This piece closes one end of a powder hopper on a push-along line marker. We need 3,000 a year, two per machine.

Datum: the drive axle's axis, x forward, z up.
- The hopper's folded shell is welded to it. The shell's outer contour is a 50 mm radius about the axle, then tangent walls leaning 25° from upright. The rear wall turns vertical at z = 309; the level rim is at z = 336.
- A 15.9 mm axle turns through it. A felt washer, 32 mm outside, is glued round the axle on the outer face.
- The machine's deck, 2 mm sheet, carries the hopper. It is welded to the outer face at z = 17 to 19, from x = -64 to -26.
- Lid hinge: M5 screw at (-208, 328), with a 12 mm spacer outside and 12 mm disc springs inside.
- A handle support is held by M6 screws at (-147, 258) and (-112, 195), each bringing up to 500 N in the plane.
- A gate swings 4 mm outside the face, within 185 mm of the axle.

It holds its share of 22.7 kg of abrasive powder, outdoors. Keep it light.

The gate passing 4 mm away rules out ribs or flanges low on the outer face, so I keep the piece a flat plate. Its edge follows the shell's outer contour exactly: it covers the shell's end, and the weld runs along one open corner.

I use 1.2 mm DC01 sheet, laser cut and powder coated after welding. The screws are the hard points: 500 N on a 6 mm screw in 1.2 mm sheet is about 70 MPa of bearing pressure, which the sheet stands.

The hinge lies behind the rear wall, so an ear reaches out to it. Its 7 mm radius gives the 12 mm spacer and springs a full seat with 1 mm to spare.

The axle hole is 18 mm, so the turning bar never touches the sheet, and the 32 mm felt still has a 7 mm wide ring to stick to. The hinge hole is 5.5 mm and the two screw holes are 6.6 mm.

The model, in OpenSCAD:

```openscad
// Hopper side, lying flat: x runs forward and y up from the drive axle's axis, z through the sheet.
//
// The heights among the sizes below are taken from the ground, where the axle's is AXLE_Z.

$fn = 96;

THIN = 1.2;
CLEAR = [[4, 4.5], [5, 5.5], [6, 6.6], [8, 9]];  // clearance holes
AXLE_Z = 127;
SEAL_HOLE = 18;
HOPPER_TOP = 463;
WALL_ANGLE = 25;
TROUGH_R = 50;  // about the drive axle
KNEE_Z = 436;  // the rear wall rises upright from here, ahead of the lid's hinge
HINGE_X = -208;
HINGE_Z = 455;
HINGE_EAR_R = 7;
WING_SCREWS = [[-147, 385], [-112, 322]];

// Half the hopper's length at the height z.
function wall_x(z) = TROUGH_R / cos(WALL_ANGLE) + (z - AXLE_Z) * tan(WALL_ANGLE);

// The hopper's outer contour about the drive axle.
module hopper_outline() {
    top = HOPPER_TOP - AXLE_Z;
    knee = KNEE_Z - AXLE_Z;
    trough = [
        for (a = [180 + WALL_ANGLE : 1 : 360 - WALL_ANGLE])
            TROUGH_R * [cos(a), sin(a)]
    ];
    polygon(concat(trough, [
        [wall_x(HOPPER_TOP), top],
        [-wall_x(KNEE_Z), top],
        [-wall_x(KNEE_Z), knee]
    ]));
}

module hinge_ear() {
    translate([HINGE_X, HINGE_Z - AXLE_Z]) {
        circle(r = HINGE_EAR_R);
        translate([0, -HINGE_EAR_R])
            square(2 * HINGE_EAR_R);
    }
}

module side() {
    linear_extrude(THIN)
        difference() {
            union() {
                hopper_outline();
                hinge_ear();
            }
            circle(d = SEAL_HOLE);
            translate([HINGE_X, HINGE_Z - AXLE_Z])
                circle(d = lookup(5, CLEAR));
            for (p = WING_SCREWS)
                translate([p[0], p[1] - AXLE_Z])
                    circle(d = lookup(6, CLEAR));
        }
}

side();
```
